In each of a robotic hand's four fingers, a rope pulls on the middle joint's shaft just outside one of its two bearings. This part is that bearing.
- Shaft: a hardened and ground pin, 2 mm g6, which slides in dry at assembly, from the outer side.
- Seat: bore of 5.03 mm, 1.5 mm deep, against a shoulder open to 4 mm; the wall is aluminium.
- Radial load: 24 N in steady work, 89 N at peak.
- Motion: to and fro through 112°, at up to 223°/s.
- The other end of the shaft runs in a 2 x 5 x 1.5 mm ball bearing.
- Greased at assembly, unsealed, indoors.
- Needed: 20 a year.

A ball bearing of this size is the obvious choice, but it carries only about 50 N at rest and the rope reaches 89 N. A larger one does not fit the seat. The motion is slow, 3.9 rad/s x 1 mm = 3.9 mm/s at the shaft's surface, so a plain greased bush in phosphor bronze will do.

It is turned to 5 mm outside and 1.5 mm long, and is bonded into the seat with 0.03 mm of play. The bore is reamed to 2.03 mm, so the pin slides in and grease has room. A 0.15 mm lead-in at the outer end guides the pin and leaves 1.35 mm to bear: 89 / (2 x 1.35) = 33 MPa at peak and 9 MPa in steady work. The other end has a chamfer outside, so the bush enters its seat and sits flat on the shoulder.

CAD program (FreeCAD, mm):

```python
"""Fork bush. Bonded in its seat in the aluminium wall, beside the rope. Its z runs from the seat's shoulder to the outer side."""

import FreeCAD as App
import Part
from FreeCAD import Vector

lead_in = 0.15
bearing_d = 5
bearing_w = 1.5
fork_bush_bore = 2.03  # a bronze bush of a 682's sizes takes the rope's pull at each finger's middle joint


def turned(*profile):
    """Revolves an (r, z) profile about z."""
    points = [Vector(r, 0, z) for r, z in profile]
    face = Part.Face(Part.makePolygon(points + points[:1]))
    return face.revolve(Vector(0, 0, 0), Vector(0, 0, 1), 360)


bore, r = fork_bush_bore / 2, bearing_d / 2
result = turned((bore, 0), (r - lead_in, 0), (r, lead_in), (r, bearing_w), (bore + lead_in, bearing_w), (bore, bearing_w - lead_in))
Part.show(result)
```
